- A black necktie on the white chest of a waiter robot. Purely for looks, but it mustn't come off or sit askew.
- Datum: the robot's middle plane and the floor; x across, z up.
- Chest: 3 mm ABS, painted, doubly curved, given as a surface. It rounds over toward the neck from about z 823.
- Two 6.4 mm holes in the chest, straight from the front, at x 0, z 785 and z 825. Nothing may stick out behind the shell.
- A dark window below ends at z 719; keep clear of it.
- Guests and children will pick at its edges. Wiped with a damp cloth.
- 40 needed each year.

The back must follow a curved chest closely, or the edges stand off and get picked at. Printing in PA12 takes that surface directly, with a 0.2 mm glue line, and needs no tool. It's then sanded and sprayed black.

The outline is 40 mm wide and runs from z 846 down to a point at z 744, 25 mm above the window. The front follows the skin 3 mm out, so the tie looks even where the chest rounds over.

Two 6 mm pegs on its back enter the chest's holes. One peg would place it; the second stops it from turning while the glue sets. They reach 2.2 mm into the 3 mm shell, so nothing shows behind. The glue does the holding.

CAD program (CadQuery, mm):

```python
"""Tie."""

import math
import cadquery as cq

DRAFT = math.tan(math.radians(3))  # of the vacuum-formed shells
BOND = 0.2  # glue line
PEG_D = 6
TORSO_ROWS = [(432, 141, -312, 163, 2.2, 2.75), (467, 135, -292, 150, 2.2, 2.75), (495, 129, -264, 138, 2.2, 2.75), (525, 123, -210, 126, 2.3, 2.85), (565, 119, -170, 118, 2.4, 2.95), (620, 122, -156, 116, 2.55, 3.05),
              (680, 131, -150, 120, 2.65, 3.15), (718, 139, -162, 126, 2.9, 3.15), (748, 143, -196, 126, 3.4, 3.15), (785, 144, -210, 126, 3.8, 3.15), (868, 143, -204, 125, 3.8, 3.15)]
TORSO_ENDS = (None, (34, "flat"))
TIE = [(0, 744), (20, 768), (20, 846), (-20, 846), (-20, 768)]
TIE_PEGS = [(0, 785), (0, 825)]


def half_outline(row, side):
    """Points at even steps round the front (-1) or back (1) half of a row. For the draft its flanks draw in from the seam, and the rows of an end tip."""
    z, half, front, back, n_front, n_back, tip = row
    reach, power = (back, n_back) if side > 0 else (front, n_front)
    turns = [k * math.pi / 400 for k in range(401)]
    fine = [cq.Vector(half * math.copysign(abs(math.cos(t)) ** (2 / power), math.cos(t)), reach * (abs(math.sin(t)) ** (2 / power) if 0 < k < 400 else 0), 0) for k, t in enumerate(turns)]
    run = [0]
    for a, b in zip(fine, fine[1:]):
        run.append(run[-1] + (b - a).Length)
    spots = [(sum(r <= s for r in run) - 1, s) for s in [run[-1] * k / 14 for k in range(1, 14)]]
    points = [fine[0], *(fine[i] + (fine[i + 1] - fine[i]) * ((s - run[i]) / (run[i + 1] - run[i])) for i, s in spots), fine[-1]]
    return [cq.Vector(p.x * (1 - DRAFT * abs(p.y) / half), p.y, z - tip * DRAFT * abs(p.y)) for p in points]


def closing_rows(row, depth, how):
    """Rows that close an end over depth, as a dome, or flat with a round edge."""
    z, half, front, back, *fullness = row
    out = []
    for f in (0.12, 0.2, 0.3, 0.4, 0.5, 0.6, 0.7, 0.8, 0.87, 0.93, 0.97, 0.99, 1):
        keep, edge = (f, 0) if how == "dome" else (1, abs(depth) * (1 - f))
        out.append((z + depth * (1 - math.sqrt(1 - f * f)), half * keep - edge, front * keep + edge, back * keep - edge, *fullness))
    return out


def even(rows, count=36):
    """Rows at even steps, on curves that pass through the given ones and never overshoot them."""
    steps = [math.hypot(b[0] - a[0], max(abs(v - u) for u, v in zip(a[1:4], b[1:4]))) for a, b in zip(rows, rows[1:])]
    rates = [[(v - u) / h for u, v in zip(a, b)] for a, b, h in zip(rows, rows[1:], steps)]
    slopes = [rates[0], *([2 * p * q / (p + q) if p * q > 0 else 0 for p, q in zip(a, b)] for a, b in zip(rates, rates[1:])), rates[-1]]
    out = []
    for i in range(count):
        s, k = i * sum(steps) / (count - 1), 0
        while k < len(steps) - 1 and s > steps[k]:
            s, k = s - steps[k], k + 1
        t, h = s / steps[k], steps[k]
        out.append([(1 + 2 * t) * (1 - t) ** 2 * a + t * (1 - t) ** 2 * h * p + t * t * (3 - 2 * t) * b + t * t * (t - 1) * h * q for a, b, p, q in zip(rows[k], rows[k + 1], slopes[k], slopes[k + 1])])
    return out


def sculpted(side, wall=0):
    """The front (-1) or back (1) half of the torso; with wall, the body so far inside it."""
    rows = [(*row, (k == len(TORSO_ROWS) - 1) - (k == 0)) for k, row in enumerate(TORSO_ROWS)]
    for way, how in zip((1, -1), TORSO_ENDS):
        first, *rest = rows[::way]
        rows = ((closing_rows(first, way * how[0], how[1]) if how else [first]) + rest)[::way]
    rows = even(rows)
    net, wires = [half_outline(row, side) for row in rows], []
    for i, ((z, *_, tip), points) in enumerate(zip(rows, net)):
        ways = [cq.Vector(-DRAFT, s * side, -s * tip * DRAFT) for s in (1, -1)]
        along = [ways[0], *(b - a for a, b in zip(points, points[2:])), ways[1]]
        upward = [b - a for a, b in zip(net[max(i - 1, 0)], net[min(i + 1, len(net) - 1)])]
        points = [p - u.cross(v).normalized() * (side * wall) for p, u, v in zip(points, along, upward)]
        for k in (0, -1):
            points[k] = points[k] - ways[k] * (points[k].y / ways[k].y)
        if i in (0, len(net) - 1):
            points = [cq.Vector(p.x, p.y, z - tip * (wall + DRAFT * side * p.y)) for p in points]
        curve = cq.Edge.makeSpline(points, tangents=[way * (points[2] - points[1]).Length for way in ways], parameters=list(range(len(points))), scale=False)
        wires.append(cq.Wire.assembleEdges([curve, cq.Edge.makeLine(points[-1], points[0])]))
    return cq.Solid.makeLoft(wires)


def skin_y(body, x, z):
    """Where a line straight ahead from inside the body leaves its front."""
    line = cq.Edge.makeLine(cq.Vector(x, -100, z), cq.Vector(x, -400, z))
    return min(v.Y for v in line.intersect(body).Vertices())


torso = sculpted(-1)
region = cq.Workplane("XZ", origin=(0, -150, 0)).polyline(TIE).close().extrude(110)

patch = (
    cq.Workplane(obj=sculpted(-1, -3))
    .intersect(region)
    .cut(cq.Workplane(obj=torso).translate((0, -BOND, 0)))
)
for x, z in TIE_PEGS:
    peg = cq.Workplane("XZ", origin=(x, skin_y(torso, x, z) + 2.2, z)).circle(PEG_D / 2).extrude(4)
    patch = patch.union(peg)

result = patch
```
